On a small two-stroke twin, a servo works the carburettor by a short pushrod. This part carries the servo on the engine, so that both shake together. Coordinates are from the crank axis at the cylinders' middle: x sideways, y rearward, z up.

The engine has a flat shelf at z = 38 mm, from x = -16 to 6 and y = -74 to -43, with M4 threads at x = -10, y = -66 and -50. The servo's body is 36 x 15 mm, centred at y = -53, z = 60. Its lugs bear toward -x on the plane x = 6, with M3 screws 43 mm apart along y. The rod can push or pull 150 N along y at x = 24, z = 80. The carburettor's flange begins at y = -17.5. Expect heat, oil and constant vibration; 100 a year.

One face has to lie flat on the shelf and the other stand upright at x = 6, so an angle bent from sheet does the job in one piece. I laser-cut 3.04 mm 5052-H32, which folds at an inside radius of one thickness without cracking, and tap it for the lug screws. At that thickness an M3 thread has six turns, so no loose nuts sit over a running engine.

The rod pulls parallel to the upright, the way the sheet is stiffest, but 18 mm outside its face. That twist of 2.7 N m puts 63 N across the sheet at each lug screw, and bends the 9.75 mm strips beside the window to about 32 MPa, where 5052-H32 yields near 195.

The 150 N acts 42 mm above the shelf, giving 6.3 N m, or at most 0.4 kN of tension on either of the two M4 screws, 16 mm apart. It also passes 34 mm to the side of them, and so turns the foot on the shelf with 5.1 N m: 0.32 kN across each screw, or 0.33 kN with its half of the pull. Tightened to 3 kN, a screw still clamps with 2.6 kN under that tension, and at a friction of 0.15 holds 0.39 kN. That is for clean metal: with oil in the joint friction drops to about 0.1, a screw holds only 0.26 kN, and the foot slips. So foot and shelf must be degreased, and screwed together on a thin film of anaerobic flange sealant, which keeps the oil out.

The upright is 56 mm wide, which leaves 5 mm of metal outside each lug thread and stops 7.5 mm short of the carburettor. A window of 36.5 x 15.5 mm lets the servo's body through with 0.25 mm a side. The top edge is at z = 73, so a 5 mm strip closes the window above.

CAD program (build123d, mm):

```python
"""Throttle bracket."""

from build123d import *

PLATE = 3.04
CLEAR = {3: 3.4, 4: 4.5, 5: 5.5, 6: 6.6}  # ISO 273 medium
SERVO_BODY = (30, 36, 15)
SERVO_SHAFT_Y = 9
SERVO_LUG_X = -13
SERVO_LUG_PITCH = 43
THROTTLE_X = 19
THROTTLE_SERVO_AT = (-44, 60)
SHELF_Z = 38
SHELF_BOLTS = ((-10, -66), (-10, -50))
X = Vector(1, 0, 0)
Z = Vector(0, 0, 1)


def bore(at, along, d, before, after):
    """A round cutter through the point at."""
    along = Vector(along).normalized()
    return Solid.make_cylinder(d / 2, before + after, Plane(Vector(at) - along * before, z_dir=along))


def pierce(holes, reach=6):
    for at, normal, d in holes:
        add(bore(at, normal, d, reach, reach), mode=Mode.SUBTRACT)


BRACKET_X, BRACKET_Y = THROTTLE_X + SERVO_LUG_X, THROTTLE_SERVO_AT[0] - SERVO_SHAFT_Y
BRACKET_FOOT, BRACKET_TOP, BRACKET_WIDTH = -16, THROTTLE_SERVO_AT[1] + 13, 56
BRACKET_WINDOW = (SERVO_BODY[1] + 0.5, SERVO_BODY[2] + 0.5)
BRACKET_HOLES = [Vector(BRACKET_X, BRACKET_Y + k * SERVO_LUG_PITCH / 2, THROTTLE_SERVO_AT[1]) for k in (-1, 1)]

with BuildPart() as bracket:
    with BuildSketch(Plane.XZ.offset(-BRACKET_Y)):
        with BuildLine() as line:
            FilletPolyline((BRACKET_FOOT, SHELF_Z + PLATE / 2), (BRACKET_X - PLATE / 2, SHELF_Z + PLATE / 2),
                           (BRACKET_X - PLATE / 2, BRACKET_TOP), radius=1.5 * PLATE)
        trace(line.wire(), PLATE)
    extrude(amount=BRACKET_WIDTH / 2, both=True)
    with Locations((BRACKET_X, BRACKET_Y, THROTTLE_SERVO_AT[1])):
        Box(10, *BRACKET_WINDOW, mode=Mode.SUBTRACT)
    pierce([*((p, X, 3) for p in BRACKET_HOLES), *((Vector(x, y, SHELF_Z), Z, CLEAR[4]) for x, y in SHELF_BOLTS)])

result = bracket.part
```
